- Covers the top of a caster stem inside a mower's sealed chassis, so that water creeping up the stem can't reach the electronics. It also takes the caster's thrust.
- Datum: top of the stem bush's flange, 23.4 mm across, which this part must hold down.
- Two screw posts end at the datum, 18 mm to either side, for 2.9 x 9.5 mm screws.
- Below the flange an O-ring, 19 x 3 mm, lies round a 19 mm boss, centred 3.8 mm down.
- Turning inside: a magnet 20 mm across, up to 22.8 mm high; a nylon holder 14.8 mm across, up to 30 mm; then a 13 mm spring, up to 37 mm. There the holder's end pushes up with 45 N while it turns.
- Free room: 26.5 mm high, and above that a round dome, 23 mm across, to 40.5 mm. On one side, square to the line of the screws, a circuit board's edge lies 13.5 mm from the stem's axis, 21 to 22.6 mm up. Below the datum, the boss widens to 22.9 mm from 5.6 mm down, and the chassis floor lies 8.5 mm down.

The nylon holder turns against the roof under load, so I mould the cap in acetal, which slides well on nylon.

The inside follows what turns in it: 21.6 mm wide at the foot for the magnet, then 16 mm from 23.5 mm up. The roof's inner face is at 37 mm and 2.5 mm thick, so the cap ends 1 mm under the dome. The step at its foot bears on the bush's flange and holds it down.

A skirt reaches 8 mm below the datum. Its 23.75 mm bore squeezes the O-ring by about a fifth, and a 20 degree lead-in, 2 mm long, lets the ring enter without being cut.

Two ears, 9 mm wide and 3.5 mm thick, take the screws. Each carries half of the 45 N over a lever of about 5 mm, which bends it with some 6 MPa.

The model, in build123d:

```python
"""Caster cap. z = 0 is the top of the bush's flange. The skirt closes on an O-ring round the tub's boss."""

import math
from build123d import *

SIDES = (1, -1)
DRAFT = 1
PIN_DRAFT = 0.55
LEAD_IN, LEAD_IN_ANGLE = 2, 20  # of the bores that an O-ring enters
CLEAR = {2.9: 3.3, 3: 3.4, 3.5: 3.9, 3.9: 4.4, 4: 4.5, 6: 6.6}
BUSH_Z = 122
THRUST_Z = 159
BUSH_FLANGE = 23.4
CAP_SCREW_X = 18
CAP_EAR_T = 3.5
LIFT_MAGNET = (15, 20, 5)
LIFT_MAGNET_Z = 139.8


def slope(degrees):
    return math.tan(math.radians(degrees))


def rect(x0, x1, y0, y1, r=0):
    return [(x0, y0, r), (x1, y0, r), (x1, y1, r), (x0, y1, r)]


def pad(x, y, length, width, r=0):
    return rect(x - length / 2, x + length / 2, y - width / 2, y + width / 2, r)


def outline(corners, z=0, grow=0):
    """A closed wire through corners (x, y) or (x, y, radius), moved outward by grow."""
    if sum(a[0] * b[1] - a[1] * b[0] for a, b in zip(corners, [*corners[1:], corners[0]])) < 0:
        corners = corners[::-1]
    points, up, bends = [Vector(c[0], c[1], z) for c in corners], Vector(0, 0, 1), []
    for k, corner in enumerate(corners):
        come, go = (points[k] - points[k - 1]).normalized(), (points[(k + 1) % len(points)] - points[k]).normalized()
        turn = math.atan2(come.cross(go).Z, come.dot(go))
        out = (come + go).normalized().cross(up)
        tip = points[k] + out * (grow / math.cos(turn / 2))
        r = max(corner[2] + math.copysign(1, turn) * grow, 0.2) if corner[2:] and corner[2] else 0
        run = r * abs(math.tan(turn / 2))
        bends.append((tip - come * run, tip - out * math.copysign(r / math.cos(turn / 2) - r, turn), tip + go * run) if r else (tip,))
    edges = []
    for bend, following in zip(bends, [*bends[1:], bends[0]]):
        if len(bend) == 3:
            edges.append(Edge.make_three_point_arc(*bend))
        if (following[0] - bend[-1]).length > 1e-6:
            edges.append(Edge.make_line(bend[-1], following[0]))
    return Wire(edges)


def sketch(corners, z=0, grow=0):
    return Face(outline(corners, z, grow))


def prism(corners, z0, z1, grow=0, draft=DRAFT):
    """An outline drawn from z0 to z1, narrowing by the draft."""
    if not draft:
        return Solid.extrude(sketch(corners, z0, grow), (0, 0, z1 - z0))
    return Solid.make_loft([outline(corners, z0, grow), outline(corners, z1, grow - abs(z1 - z0) * slope(draft))], ruled=True)


def peg(spot, d, z0, z1, draft=DRAFT):
    """A round boss or hole, d across at z0, narrowing toward z1."""
    plane, high = Plane((spot[0], spot[1], z0), x_dir=(1, 0, 0), z_dir=(0, 0, z1 - z0)), abs(z1 - z0)
    return Solid.make_cone(d / 2, d / 2 - high * slope(draft), high, plane) if draft else Solid.make_cylinder(d / 2, high, plane)


def bore(spot, d, z0, z1):
    return peg(spot, d, z0, z1, 0)


def lead_in(d, z):
    """The cone at the lower mouth z of a bore."""
    return peg(CENTRE, d, z + LEAD_IN, z, -LEAD_IN_ANGLE)


def cut(solids):
    add(solids, mode=Mode.SUBTRACT)


def edges_at(part, z):
    return [e for e in part.edges() if all(abs(e.position_at(t).Z - z) < 1e-4 for t in (0, 0.5, 1))]


CENTRE = (0, 0)

high, step, wide, narrow = THRUST_Z - BUSH_Z, LIFT_MAGNET_Z + LIFT_MAGNET[2] + 0.7 - BUSH_Z, LIFT_MAGNET[1] + 1.6, LIFT_MAGNET[0] + 1
with BuildPart() as cap:
    add([peg(CENTRE, wide + 4, 0, step + 2, draft=0.6), peg(CENTRE, narrow + 4, step, high + 2.5, draft=0.6)])
    fillet(edges_at(cap.part, high + 2.5), 1.5)
    add([prism(pad(0, 0, 2 * CAP_SCREW_X + 8, 9, 4), 0, CAP_EAR_T), *(peg(CENTRE, BUSH_FLANGE + 4.2, 0, z) for z in (2, -8))])
    cut([peg(CENTRE, wide, 0, step, draft=0.6), peg(CENTRE, narrow, step, high, draft=0.6), peg(CENTRE, BUSH_FLANGE + 0.35, 0, -8, -PIN_DRAFT), lead_in(BUSH_FLANGE + 0.35, -8)])
    cut([bore((s * CAP_SCREW_X, 0), CLEAR[2.9], 0, CAP_EAR_T) for s in SIDES])

result = cap.part
```
